Two panel valves on a lifting tool, one for the force of the gripper's fingers and one for a direction, need the same handle. That makes 120 a year.

Each valve has a round 8 mm spindle that ends 23 mm above its mounting face. Its M16 nut is 24 mm across flats and 8 mm high, under a neck that ends at 9 mm.

- On one valve the handle sits just above the mounting face. On the other it sits 1.9 mm further out, because a cover sheet lies round the nut.
- The nut must be out of sight.
- A large hand wheel turns nearby; its rim comes within 29.5 mm of one spindle's axis.
- Turned with gloves, with about 0.5 N m.
- Knocks against machines and reels are common.

Acetal takes knocks without denting and turns cleanly from rod, with no mould to pay for.

The handle is 45 mm across, which leaves about 7 mm to the hand wheel's rim. It is low, from 1 to 23 mm above the mounting face, with a 3 mm radius on the top edge. The recess underneath is 31 mm across and reaches 10 mm, so it hides the nut and clears its corners and the neck.

The 8 mm bore goes right through. Its depth needs no setting, and the same piece fits at both heights. An M4 set screw at 17.5 mm meets the spindle in either place: moved out by 1.9 mm it stands at 19.4 mm, still below the spindle's end. The screw's whole 12 mm length is in the plastic, which suits the softer thread.

The part in CadQuery (millimetres):

```python
"""Selector knob."""

import cadquery as cq

BREAK = 0.5  # chamfer on the lower outer edge
SPINDLE_D = 8
SPINDLE_L = 23
NUT_RECESS = (31, 10)
SET_Z = 17.5
SELECTOR_D = 45

recess, deep = NUT_RECESS
body = (
    cq.Workplane("XY", origin=(0, 0, 1))
    .circle(SELECTOR_D / 2)
    .extrude(SPINDLE_L - 1)
    .faces(">Z").edges().fillet(3)
    .faces("<Z").edges().chamfer(BREAK)
    .faces("<Z").workplane()
    .cboreHole(SPINDLE_D, recess, deep - 1)
)
set_hole = cq.Workplane("XZ", origin=(0, 0, SET_Z)).circle(2).extrude(SELECTOR_D)

result = body.cut(set_hole)
```
